Two joints of a board pusher use the same fixed hinge pin, one through a chain wheel and one through the top of a swinging arm, each held by a pair of cheeks whose outer faces are 80 mm apart and whose holes are 20 to 20.25 mm. The turning part runs on two 20 mm bronze bushes with a gap between them at the middle, and must be greased from outside through an M6 nipple. The arm's joint is the harder: in a jam it takes 12.3 kN, with the bushes' centres 18.5 mm and the 8 mm cheeks' centres 36 mm from the middle; the shed is dusty, and 240 pins are needed a year.

One pin serves both joints, because both pairs of cheeks measure 80 mm outside. It is 19.96 mm in diameter and 90 mm long. Circlip grooves 81 mm apart leave 0.5 mm at each cheek and hold the pin without a head or thread.

Grease enters at one end, through an M6 thread and a 5 mm bore that runs just past the middle. A 3 mm cross hole lets it out between the bushes.

In a jam each half carries 6.15 kN at a lever of 17.5 mm, or 108 N m. With the cross hole facing the load, the stress there is about 170 MPa, which C45 bears.

The pin is turned from bright bar, drilled, then ground centreless so that the bushes run on a smooth, round surface.

CAD program (FreeCAD, mm):

```python
"""Cheek pin."""

import math
import FreeCAD as App
import Part
from FreeCAD import Vector

PITCH = {4: 0.7, 6: 1, 8: 1.25, 10: 1.5, 12: 1.75, 14: 2, 16: 2, 18: 1, 24: 3}  # M18 x 1 is a fine thread
DRILL_POINT = 118
LEAD_IN = 1
SHAFT_PLAY = 0.04
LUG_PLAY = 0.5  # between each cheek and its circlip
NIPPLE = 6
CENTRE_D, CENTRE_ANGLE = 5, 60
CENTRE_DEPTH = CENTRE_D / 2 / math.tan(math.radians(CENTRE_ANGLE / 2))
BEARING_BORE = 20
PIN_CLIP_D = 19
PIN_GROOVE_W = 1.3
PIN_D, PIN_END, PIN_GREASE = BEARING_BORE - SHAFT_PLAY, 4.5, 3
TUBE = 80


def centre_hole(z, way):
    """In the end of the piece that faces that way along z."""
    return turned([(0, z), (CENTRE_D / 2, z), (0, z - way * CENTRE_DEPTH)])


def turned(profile):
    """A body of revolution about z, from (radius, z) corners."""
    points = [Vector(r, 0, z) for r, z in profile]
    section = Part.Face(Part.makePolygon(points + points[:1]))
    return section.revolve(Vector(0, 0, 0), Vector(0, 0, 1), 360)


def ring(d, bore, start, end, edge=0):
    """The profile of a ring, with its outer edges broken."""
    outside = [(d / 2 - edge, start), (d / 2, start + edge), (d / 2, end - edge), (d / 2 - edge, end)] if edge else [(d / 2, start), (d / 2, end)]
    return [(bore / 2, start), *outside, (bore / 2, end)]


def clip_groove(start):
    return turned(ring(2 * BEARING_BORE, PIN_CLIP_D, start, start + PIN_GROOVE_W))


CHEEK_GRIP = TUBE + 2 * LUG_PLAY


def grease_holes(grip):
    """From the nipple in a pin's end to the room between the two bushes."""
    end = grip / 2 + PIN_END
    core = (NIPPLE - PITCH[NIPPLE]) / 2
    thread = end - (NIPPLE + 2)
    point = -PIN_GREASE - core / math.tan(math.radians(DRILL_POINT / 2))
    along = turned([(0, end), (NIPPLE / 2, end), (NIPPLE / 2, thread), (core, thread), (core, -PIN_GREASE), (0, point)])
    across = Part.makeCylinder(PIN_GREASE / 2, PIN_D, Vector(0, 0, 0), Vector(1, 0, 0))
    return [along, across]


grip = CHEEK_GRIP

end = grip / 2 + PIN_END
pin = turned(ring(PIN_D, 0, -end, end, LEAD_IN))
pin = pin.cut(clip_groove(grip / 2))
pin = pin.cut(clip_groove(-grip / 2 - PIN_GROOVE_W))
pin = pin.cut(centre_hole(-end, -1))
for hole in grease_holes(grip):
    pin = pin.cut(hole)

result = pin
Part.show(result)
```
